Low down at each end of a sun lounger, something must tie the two legs together so that the frame doesn't sway sideways. That is this part.

The legs are 6063 aluminium box tubes. Their inner faces are parallel and 596 mm apart; each face is 50 mm wide with 3 mm corner radii. The part is centred on the face, 99 mm above the floor. At the foot end no other cross member joins the legs, so treat their tops as free to turn.

The worst load is a 300 N sideways push at the top of the legs, 430 mm above the floor, shared equally by the two. The feet don't resist turning.

Expect rain, pool water and wet paving. We build 20,000 loungers a year with two of these in each, and the whole lounger must stay light enough for one person to carry.

Each leg takes 150 N. With its top free to turn, the leg's whole height works on the end of the stretcher, which must resist 150 N x 430 mm = 65 Nm. The bending is in the vertical plane, which calls for a section that is taller than it is wide.

A 20 x 40 mm box tube with a 1.5 mm wall has a section modulus of about 1.6 cm³, and so sees 40 MPa. Even metal softened by welding bears about 65 MPa, so a heavier wall would only add mass.

I use 6063-T6, which welds to the legs. The tube is sawn square at 596 mm. At 20 mm wide it leaves 15 mm of leg face on either side, enough for a weld bead all round to keep rain out. A tube closed like that needs a vent while it is welded, so a 3 mm hole goes through the underside, where it drains afterwards. The part is powder coated with the frame.

The model, in FreeCAD:

```python
"""Stretcher."""

import FreeCAD as App
import Part
from FreeCAD import Vector

WIDTH = 640
TUBE_W = 22
CORNER = 3
WALL = 1.5
CLEAR_W = WIDTH - 2 * TUBE_W
STRETCHER_W = 20
STRETCHER_H = 40
VENT_D = 3
VENT_X = 230


def rounded_bar(length, w, h, radius):
    bar = Part.makeBox(length, w, h, Vector(-length / 2, -w / 2, -h / 2))
    edges = [e for e in bar.Edges if abs(e.tangentAt(e.FirstParameter).x) > 0.99]
    return bar.makeFillet(radius, edges)


def box_tube(length, w, h, wall):
    outer = rounded_bar(length, w, h, CORNER)
    bore = rounded_bar(length, w - 2 * wall, h - 2 * wall, CORNER - wall)
    return outer.cut(bore)


height = STRETCHER_H

tube = box_tube(CLEAR_W, STRETCHER_W, height, WALL)
vent = Part.makeCylinder(VENT_D / 2, height, Vector(VENT_X, 0, -height))

result = tube.cut(vent)
Part.show(result)
```
